At each outer pole of a three-pole circuit breaker, one pin in the pole's levers must hold an opening spring and work a switch near the side plate. The same pin should serve left and right. Distances are from the outer lever's outer face.

- Inward: two 4 mm levers with 10 mm holes, which end at 18.6 mm.
- Outward, at 12.7 mm: the spring's hook, of 2.8 mm wire, pulling with 88 to 208 N.
- At 64.7 mm, on the right only: the middle of a switch plunger 8 mm across, which the pin presses with its side.
- At 71.3 to 75.3 mm, on the left only: a rocker with a slot 10.2 mm wide.
- At 75.7 mm: the side plate, which must not be touched.
- The pin swings through 45 degrees on a 45 mm radius, 10,000 times.
- Two per breaker, so 1,200 a year.

One long pin replaces a spring post and two different switch fingers. It reaches 75.1 mm outward, which fills nearly the whole width of the rocker on the left and passes right across the plunger on the right. The side plate stays 0.6 mm away.

The shank is 9.94 mm, to run in the levers' 10 mm holes and the rocker's slot. A 14 mm collar bears on the outer lever, and a clip in a groove behind the inner lever keeps the pin from moving outward.

The hook sits in a neck 7 mm in diameter and 4 mm wide. Without it, the spring could wander along the pin and pull at a longer arm. At 12.7 mm, 208 N bends the pin at the lever's face with 27 MPa (96 mm³).

It is turned from C45, since both hook and rocker rub on it, and zinc plated.

The model, in FreeCAD:

```python
"""Switch pin. Carries an opening spring beyond the levers of an outer pole, and runs on to the switch rocker or the cut-off switch; z = 0 is the outer lever's face."""

import FreeCAD as App
import Part
from FreeCAD import Vector

PLAY = 0.06
END_PLAY = 0.2
POLE_PITCH = 160
SIDE_IN = 245
PIN_D = 10
LINK_T = 4
INNER_X = 5.3
PIN_NECK = 7
PIN_NECK_W = 4
OPENING_X = 182


def turned(start, *steps, lead=0.4):
    """A round piece along z from start, in steps (diameter, up to z), with a lead-in at both ends."""
    points, z = [], start
    for diameter, to in steps:
        points += [(diameter / 2, z), (diameter / 2, to)]
        z = to
    if lead:
        first, last = points[0][0], points[-1][0]
        points = [(first - lead, start), (first, start + lead), *points[1:-1], (last, z - lead), (last - lead, z)]
    corners = [(0, start), *points, (0, z), (0, start)]
    profile = Part.Face(Part.makePolygon([Vector(x, 0, height) for x, height in corners]))
    return profile.revolve(Vector(0, 0, 0), Vector(0, 0, 1), 360)


CLIP = {4: (9, 0.7), 6: (12, 0.7), 8: (16, 1), 9: (18.5, 1.1), 12: (23, 1.3)}  # DIN 6799 by groove: outside, thickness
GROOVE = {5: 4, 8: 6, 10: 8, 12: 9, 14: 12}


def clip_end(d, face):
    """The steps of a pin of size d that runs to a face and takes a clip behind it."""
    groove = GROOVE[d]
    end = face + END_PLAY + CLIP[groove][1] + 0.05
    return (d - PLAY, face + END_PLAY), (groove, end), (d - PLAY, end + (2.5 if d > 12 else 1.5))


face, reach = POLE_PITCH + INNER_X + LINK_T, SIDE_IN - 0.6
hook = face - OPENING_X

result = turned(face - reach, (PIN_D - PLAY, hook - PIN_NECK_W / 2), (PIN_NECK, hook + PIN_NECK_W / 2), (PIN_D - PLAY, -4), (14, 0), *clip_end(PIN_D, 2 * (INNER_X + LINK_T)))
Part.show(result)
```
